We need the piece that carries two small anti-tip castors under the tail of a 50 kg indoor serving robot. They normally hang just clear of the floor. If someone rocks the robot back, its whole weight can land on them, 245 N each.

Take as datum the midpoint between the two front pillars. Four pillars, 16 mm in diameter with M6 threads, come down from the deck at (±104, 0) and (±15, 66), with y toward the rear. The castors bolt on from below at (±60, 44). Each has a 60 mm square top plate with four M6 holes on a 46 mm square. The sprung drive arms end 43 mm ahead of the datum, so stay clear of them. The floor is mopped wet. Quantity: 30 a year.

The pillars' ends are level with each other, and so are the castors' tops, so a flat plate does the job. I laser-cut it from 4 mm mild steel and paint it against mop water. At 30 a year it needs no tool.

Each castor's centre lies only 9 mm from the line between its two pillars, so the plate works as a short beam of 111 mm span. With 245 N in the middle that is 6.8 N m, or about 42 MPa in a 60 mm wide strip.

The outline is a T. A bar of 232 x 22 mm reaches the outer pillars and leaves 12 mm from hole centre to each end. A body of 188 x 94 mm backs both castor plates fully. It starts 12 mm ahead of the datum, well short of the drive arms. Corners have a 6 mm radius. All twelve holes are 6.6 mm, for M6.

CAD program (FreeCAD, mm):

```python
"""Tail plate. The brief's datum lies at (0, 156) here, with y toward the rear; the castors bolt against the face at z = 0."""

import FreeCAD as App
import Part
from FreeCAD import Vector

CLEAR = {3: 3.4, 4: 4.5, 5: 5.5, 6: 6.6, 8: 9, 10: 11}
PLATE = 4
TAIL_BAR, TAIL_BODY, TAIL_FRONT = (232, 22), (188, 94), 144
TAIL_PILLARS = [(104, 156), (-104, 156), (15, 222), (-15, 222)]
TAIL_CASTORS = [(60, 200), (-60, 200)]
CASTOR_HOLES = 46


def corners(w, l, centre=(0, 0)):
    return [(centre[0] + i * w / 2, centre[1] + j * l / 2) for j in (-1, 1) for i in (-1, 1)]


def punch(plate, points, d):
    """Round holes through the plate."""
    return plate.cut([Part.makeCylinder(d / 2, PLATE + 2, Vector(x, y, -1)) for x, y in points])


TAIL_BOLTS = [p for c in TAIL_CASTORS for p in corners(CASTOR_HOLES, CASTOR_HOLES, c)]

bar, body = [Part.makeBox(w, l, PLATE, Vector(-w / 2, TAIL_FRONT, 0)) for w, l in (TAIL_BAR, TAIL_BODY)]
part = bar.fuse(body).removeSplitter()
part = part.makeFillet(6, [e for e in part.Edges if e.BoundBox.ZLength > PLATE / 2])
part = punch(part, TAIL_BOLTS + TAIL_PILLARS, CLEAR[6])

result = part
Part.show(result)
```
